This turntable carries eight stations, each with two cosmetic cups, in steps of 45°. Sizes in mm; radii from its axis, heights from the hub's face below it.

- Hub: spigot 139.8 across, 8 high; on a 170 circle, six M10 through-holes, the first at 0°, and two opposite 6 mm dowels at 30° and 210°. Angles run anticlockwise from above, with a station at 0°.
- A fixed plate, 560 across, hangs above at height 25.
- Each station is centred at radius 401. Lift pads, 47.2 across, rise 56 to either side. A nest 230 long and 104 wide, radially, needs M6 at (−38, −20), (38, 20) and 6 mm dowels at (−38, 20), (38, −20), x outward. A lid rest needs M6 at radius 317, ±85.
- One station is pressed with 1500 N; a fixed support waits 0.3 beneath, at radius 439 to 462.
- The drive's clutch slips at 40 N m.
- Fixed parts begin at radius 481.
- Spills are wiped off.
- 40 a year.

Flatness comes first, because the support waits only 0.3 mm below. Cast tooling plate is supplied flat and with little internal stress, so it stays flat when large holes are cut. Both faces are kept as supplied, and only outline and holes are milled. The disc weighs about 35 kg; in steel it would be 2.9 times as heavy, and the 40 N m clutch would have to start and stop that.

The nests' corners reach radius 467, so a diameter of 946 mm carries them fully and still clears the fixed parts by 8 mm.

At 20 mm thick, it passes 5 mm under the fixed plate. M10 heads are 10 mm high, so they are sunk 11 mm, with 9 mm left beneath them.

Sixteen 55 mm holes give the lift pads 3.9 mm all round. The 140 mm bore only guides the disc onto the hub. One dowel in a round hole then locates it, and a slot for the other stops it turning. Three M8 threads take lifting eyes. Paint protects it from spills.

CAD program (build123d, mm):

```python
"""Dial."""

import math
from build123d import *

UP = (0, 0, 1)
DOWN = (0, 0, -1)
ORIGIN = (0, 0, 0)
CUT = Mode.SUBTRACT
CLEARANCE = {3: 3.4, 4: 4.5, 5: 5.5, 6: 6.6, 8: 9, 10: 11, 12: 13.5}
CAP_HEAD = {3: (5.5, 2.5), 4: (7, 3), 5: (8.5, 4), 6: (10, 5), 8: (13, 6), 10: (16, 8), 12: (18, 10)}  # across, key
EDGE_BREAK = 0.25
LEAD_IN = 0.6


def grid(xs, ys, z=0):
    return [(x, y, z) for x in xs for y in ys]


def pair(size):
    return (-size / 2, size / 2)


def circle(d, count, start=0, z=0):
    turns = [math.radians(start + 360 * k / count) for k in range(count)]
    return [(d / 2 * math.cos(a), d / 2 * math.sin(a), z) for a in turns]


def level(points, z):
    return [(p[0], p[1], z) for p in points]


def moved(frame, points):
    return [tuple((frame * Pos(p)).position) for p in points]


DOWEL_PLAY, DOWEL_FLOAT = 0.05, 3  # a dowel's room across and along a slot that only keeps a piece from turning
DIAL_D = 946
DIAL_T = 20
STATIONS = 8
STEP = 360 / STATIONS
CUP_R, LANES, LIFT_HOLE = 401, pair(112), 55
HUB_SPIGOT = 140
HUB_SCREWS, HUB_DOWELS = circle(170, 6), circle(170, 2, 30)
DIAL_EYES = circle(400, 3)  # for M8 eye bolts, under the centre plate
NEST_SCREWS = [(-38, -20, 0), (38, 20, 0)]
NEST_DOWELS = [(-38, 20, 0), (38, -20, 0)]
REST_SCREWS = pair(170)
LID_OFFSET = 84


def span(size):
    return sorted(size) if isinstance(size, tuple) else pair(size)


def facing(point, way):
    return Plane(origin=point, z_dir=way).location


def rounds(d, points, way, length, mode=Mode.ADD):
    with Locations(*[facing(p, way) for p in points]):
        Cylinder(d / 2, length, align=(Align.CENTER, Align.CENTER, Align.MIN), mode=mode)


def holes(d, points, way, depth):
    rounds(d, points, way, depth, CUT)


def reamed(d, points, way, depth):
    """Blind H7 holes; the drill goes further than the reamer."""
    holes(d, points, way, depth)
    holes(d - 0.2, points, way, depth + 1.5)


def lead_ins(d, points, way, size=LEAD_IN):
    with Locations(*[facing(p, way) for p in points]):
        Cone(d / 2 + size, d / 2, size, align=(Align.CENTER, Align.CENTER, Align.MIN), mode=CUT)


def seats(d, points, way, depth, lead=LEAD_IN):
    """Bores with a lead-in."""
    holes(d, points, way, depth)
    lead_ins(d, points, way, lead)


def counterbored(m, points, way, depth, sink=None):
    holes(CLEARANCE[m], points, way, depth)
    holes(math.ceil(CAP_HEAD[m][0] + 1), points, way, sink or m)


def slots(length, width, points, depth, angle=0, plane=Plane.XY, mode=CUT):
    low, high = span(depth)
    with BuildSketch(plane.offset(low)) as sketch:
        with Locations(*[p[:2] for p in points]):
            SlotOverall(length, width, rotation=angle)
    extrude(sketch.sketch, high - low, dir=plane.z_dir, mode=mode)


def aimed(point, target):
    return Plane(point, Vector(target) - Vector(point), UP)


def dowel_slot(d, point, pivot, depth):
    """A slot for the dowel at point; it runs toward the dowel or spigot that centres the piece."""
    slots(d + DOWEL_FLOAT, d + DOWEL_PLAY, [ORIGIN], (0, depth), plane=aimed(point, pivot))


def break_rim(part):
    chamfer(part.edges().sort_by(SortBy.LENGTH)[-2:], EDGE_BREAK)


def round_the_dial(points, r=CUP_R):
    return [p for k in range(STATIONS) for p in moved(Rot(0, 0, k * STEP) * Pos(r, 0), points)]


deburred = True

with BuildPart() as part:
    rounds(DIAL_D, [ORIGIN], UP, DIAL_T)
    seats(HUB_SPIGOT, [ORIGIN], UP, DIAL_T)
    holes(8, DIAL_EYES, UP, DIAL_T)
    counterbored(10, level(HUB_SCREWS, DIAL_T), DOWN, DIAL_T, 11)
    holes(6, HUB_DOWELS[1:], UP, DIAL_T)
    dowel_slot(6, *HUB_DOWELS, DIAL_T)
    holes(LIFT_HOLE, round_the_dial(grid([0], LANES)), UP, DIAL_T)
    holes(6, round_the_dial(NEST_SCREWS + grid([-LID_OFFSET], REST_SCREWS)), UP, DIAL_T)
    reamed(6, round_the_dial(level(NEST_DOWELS, DIAL_T)), DOWN, 8)
    if deburred:
        break_rim(part)

result = part.part
```
